Needed: the piece that closes the top of a plasma source's housing and ties its lid to the walls. All sizes are from the source's vertical axis.

- Walls: four aluminium flats, 12 mm thick and 252 mm or less wide, with outer faces 262 mm from the axis. Between them are curved sheets of 284 mm outside radius. All tops are level. Against the outer faces of three flats stand two fan plates, 1 mm higher than the tops, and the matching unit, 10 mm higher.
- Lid: an aluminium plate with a ledge at the same level, from 242 to 257 mm radius, cut off at 249.5 mm beside the flats. Inside the ledge the lid rises 22 mm higher.
- The lid comes off for cleaning, from above.
- Under vacuum the air holds the lid down. When the chamber is vented, the squeezed seals lift it with about 3.9 kN, and the nitrogen that vents it, fed at 0.5 bar with no relief valve, with up to 4.5 kN more.
- The top is in view and is touched by hands.
- The housing screens the coil's 13.56 MHz, so lid and flats must be joined metal to metal through this piece.
- 40 machines a year, one each.

Flats and ledge lie level, so one flat ring can bridge them. Its outline follows the housing: 284 mm radius, cut off by four flats at 261.5 mm. The bore is 485 mm, which leaves 0.5 mm round the raised lid. The band is narrowest at the flats, 19 mm. Flush with the walls at 262 mm, the edge would have no gap to the fan plates and the matching unit, and paint and cutting tolerance could make the ring bind when it is lifted. At 261.5 mm it clears them by 0.5 mm.

Eight M4 screws go into the flats, 256 mm from the axis, in the middle of their 12 mm. Sixteen M5 screws on a 249 mm radius hold the lid's ledge. The lid's seal is 1062 mm of 4 mm FKM cord, squeezed by a quarter; at about 3.7 N/mm it pushes with 3.9 kN. Nitrogen at 0.5 bar on the seal's 338 mm circle adds 4.5 kN. The lift is then 8.4 kN, or 1.05 kN on each M4 screw. That is little over a quarter of the 3.9 kN at which a stainless M4 of class 70 yields.

I take 5052 sheet, 5 mm thick, and laser cut outline and holes together; it needs no fold and no tool. The edges are then broken on a router, because hands reach over them when the lid is lifted, and the ring is powder coated on its top and edges. The underside is masked and stays bare, as paint there would part the lid from the walls and let RF out. The flats' tops and the lid's ledge must be bare under the ring too.

The part in build123d (millimetres):

```python
"""Cover ring. The origin is on the source's axis, 228 under the walls' tops, on which the ring lies."""

from math import cos, radians, sin
from build123d import *

CUT = Mode.SUBTRACT
HERE = (Location(),)
WAY = {"+x": (1, 0, 0), "-x": (-1, 0, 0), "+y": (0, 1, 0), "-y": (0, -1, 0), "+z": (0, 0, 1), "-z": (0, 0, -1)}
ACROSS = {"+x": "+y", "-x": "-y", "+y": "-x", "-y": "+x", "+z": "+x", "-z": "+x"}


def point(along, spot, level):
    u, v = spot
    return {"x": (level, u, v), "y": (u, level, v), "z": (u, v, level)}[along[-1]]


def facing(at, way, turn=0):
    """A frame whose z looks along way; its y is up where way is level."""
    return Location(Plane(at, WAY[ACROSS[way]], WAY[way])) * Rot(0, 0, turn)


def grid(us, vs):
    return [(u, v) for u in us for v in vs]


def polar(r, angle):
    return r * cos(radians(angle)), r * sin(radians(angle))


def circle(r, n, start=0):
    return [polar(r, start + 360 * k / n) for k in range(n)]


def middle(pair):
    return (pair[0] + pair[1]) / 2


def extent(pair):
    return pair[1] - pair[0]


class Screws:
    """Like screws that go in along way; their heads bear at level, and they pass grip before the thread takes them."""

    def __init__(self, kind, d, length, grip, way, level, spots, sink=0, frames=HERE, stuff="Stainless"):
        self.kind, self.d, self.length, self.grip, self.way = kind, d, length, grip, way
        self.level, self.spots, self.sink, self.frames, self.stuff = level, spots, sink, frames, stuff

    @property
    def name(self):
        return f"{self.stuff} {HEADS[self.kind]} screw M{self.d}x{self.length}"

    def seats(self, frames=None):
        back = {"+": "-", "-": "+"}[self.way[0]] + self.way[1]
        return [frame * facing(point(self.way, spot, self.level), back) for frame in frames or self.frames for spot in self.spots]


CAP, BUTTON, HEX = "ISO4762", "ISO7380", "ISO4017"
HEADS = {CAP: "cap", BUTTON: "button", HEX: "hexagon"}
CLEARANCE = {3: 3.4, 4: 4.5, 5: 5.5, 6: 6.6, 8: 9, 10: 11, 12: 13.5}
CAP_HEAD = {3: (5.5, 2.5), 4: (7, 3), 5: (8.5, 4), 6: (10, 5), 8: (13, 6), 10: (16, 8), 12: (18, 10)}  # across, key
SHEET = 2
COVER_R = 282
COVER_FLAT = 262
FLAT_T = 12
SOURCE_BASE_T, COVER_TOP, COVER_RING_T = 23, 228, 5
COVER_RING_GAP = 0.5  # to the fan plates and the matching unit, which stand higher than the walls
QUARTERS = tuple(Rot(0, 0, a) for a in (0, 90, 180, 270))
TOP_PLATE_R = 242
FLAT_SCREW = Screws(CAP, 5, 20, 10, "+z", SOURCE_BASE_T - 10, grid((-70, 70), [FLAT_T / 2 - COVER_FLAT]), SOURCE_BASE_T - 10, QUARTERS)
COVER_RING_SCREW = Screws(CAP, 4, 12, COVER_RING_T, "-z", COVER_TOP + COVER_RING_T, FLAT_SCREW.spots, frames=QUARTERS)
TOP_PLATE_SCREW = Screws(CAP, 5, 12, COVER_RING_T, "-z", COVER_TOP + COVER_RING_T, circle(TOP_PLATE_R + 7, 16, 11.25))


def span(size):
    return sorted(size) if isinstance(size, (tuple, list)) else (-size, size)


def across(along, reach):
    return Plane(point(along, (0, 0), span(reach)[0]), WAY["+y" if along == "x" else "+x"], WAY["-y" if along == "y" else "+" + along])


def pull(sketch, along, reach, mode):
    extrude(sketch, extent(span(reach)), dir=WAY["+" + along], mode=mode)


def block(x, y, z, r=0, along="z", mode=Mode.ADD):
    """An extruded rectangle, with corners of r."""
    u, v, reach = {"x": (y, z, x), "y": (x, z, y), "z": (x, y, z)}[along]
    pads(along, [(middle(span(u)), middle(span(v)))], (extent(span(u)) / 2, extent(span(v)) / 2), reach, r, mode)


def pads(along, spots, half, reach, r=0, mode=Mode.ADD):
    with BuildSketch(across(along, reach)) as outline:
        with Locations(*spots):
            RectangleRounded(2 * half[0], 2 * half[1], r) if r else Rectangle(2 * half[0], 2 * half[1])
    pull(outline.sketch, along, reach, mode)


def rods(along, spots, d, reach, mode=Mode.ADD):
    with BuildSketch(across(along, reach)) as outline:
        with Locations(*spots):
            Circle(d / 2)
    pull(outline.sketch, along, reach, mode)


def disc(d, z, mode=Mode.ADD):
    rods("z", [(0, 0)], d, z, mode)


def bore(d, z):
    disc(d, z, CUT)


def drilled(frames, d, z):
    with Locations(*[frame * Pos(0, 0, middle(z)) for frame in frames]):
        Cylinder(d / 2, extent(z), mode=CUT)


def clear(screws, frames=None):
    """Clearance holes, and counterbores where the heads are sunk."""
    drilled(screws.seats(frames), CLEARANCE[screws.d], (-screws.grip - 0.1, 0.1))
    if screws.sink:
        drilled(screws.seats(frames), CAP_HEAD[screws.d][0] + 1, (0, screws.sink))


def cover_outline(r, z):
    disc(2 * r, z)
    block(COVER_FLAT, COVER_FLAT, z, mode=Mode.INTERSECT)


with BuildPart() as cover_ring:
    heights = COVER_TOP, COVER_TOP + COVER_RING_T
    cover_outline(COVER_R + SHEET, heights)
    block(COVER_FLAT - COVER_RING_GAP, COVER_FLAT - COVER_RING_GAP, heights, mode=Mode.INTERSECT)
    bore(2 * TOP_PLATE_R + 1, heights)
    clear(COVER_RING_SCREW)
    clear(TOP_PLATE_SCREW)

result = cover_ring.part
```
